Two of these run fore and aft over the hulls of a small catamaran, one on each side, and tie its uprights and crossbeams together.

Measured from the part's aft end:

- Uprights: 20 x 20 mm slotted posts at both ends, their faces 850 mm apart. Their slots are 6.2 mm wide and hold the head of an M5 button screw behind the lips.
- A third upright meets the underside at 425 mm.
- Two crossbeams, 20 mm square, meet the inner side at 85 and 615 mm.
- The third upright and both crossbeams each carry an M5 x 12 button screw in the end. This part must hold the screw's 9.5 mm head, and a 3 mm key must reach it.
- Load: 125 N down at the aft crossbeam, shocks included.
- Sensors and a stop box are clamped on later, at places not yet known.
- Salt spray and sun.

Clamping things at unknown places decides it: a 20 x 20 mm profile with a slot in all four sides, in 6063-T6. It is sawn to 850 mm, drilled in a jig and anodised against salt.

The same slots hold the crossbeams. The screw head slides along behind the 1.8 mm lips, and a 5.5 mm hole through the bar lets the key reach it from the far side. There are holes at 85 and 615 mm across the bar and one at 425 mm up through it for the middle upright. No bracket is needed at these joints.

Both ends are tapped M5, 15 mm deep, in the profile's own core, for screws whose heads sit in the posts' slots.

With 125 N at 85 mm on the 425 mm span, the bending moment is 125 x 85 x 340 / 425 = 8.5 N m. On a section modulus of 700 mm³ this gives 12 MPa. The holes at the crossbeams lie at mid-height, where bending stress is least.

The model, in CadQuery:

```python
"""Rail. It is drawn standing on its aft end: z runs forward along the bar, x to starboard, and y, which is called FORE here, points down in the boat."""

import cadquery as cq

CLEAR = {3: 3.4, 4: 4.5, 5: 5.5, 6: 6.6}  # clearance holes of the metric screws
AFT_Y, MID_Y, GANTRY_Y = 190, 625, 1060
BAR, SLOT, LIP, SLOT_W, SLOT_DEPTH, CORE_D, TAP_DEPTH = 20, 6.2, 1.8, 12, 6.1, 4.2, 15
BEAMS_Y = (285, 815)
RAIL_Y = AFT_Y + BAR / 2

length = GANTRY_Y - AFT_Y - BAR

# the slotted profile
face, floor = BAR / 2, BAR / 2 - SLOT_DEPTH
half = [(face + 1, SLOT / 2), (face - LIP, SLOT / 2), (face - LIP, SLOT_W / 2), (SLOT_W / 2 + 1, SLOT_W / 2), (floor, floor - 1)]
slot = cq.Workplane("XY").polyline(half + [(u, -v) for u, v in reversed(half)]).close().extrude(length)

bar = cq.Workplane("XY").rect(BAR, BAR).extrude(length).edges("|Z").fillet(1.5)
for i in range(4):
    bar = bar.cut(slot.rotate((0, 0, 0), (0, 0, 1), 90 * i))
bar = bar.cut(cq.Workplane("XY").circle(CORE_D / 2).extrude(length))

# cross holes for a hex key
beam_holes = (
    cq.Workplane("YZ")
    .pushPoints([(0, y - RAIL_Y) for y in BEAMS_Y])
    .circle(CLEAR[5] / 2)
    .extrude(BAR / 2, both=True)
)
leg_hole = cq.Workplane("XZ").center(0, MID_Y - RAIL_Y).circle(CLEAR[5] / 2).extrude(BAR / 2, both=True)
bar = bar.cut(beam_holes).cut(leg_hole)

# tapped ends
for z in (0, length - TAP_DEPTH):
    bar = bar.cut(cq.Workplane("XY", origin=(0, 0, z)).circle(5 / 2).extrude(TAP_DEPTH))  # M5

result = bar
```
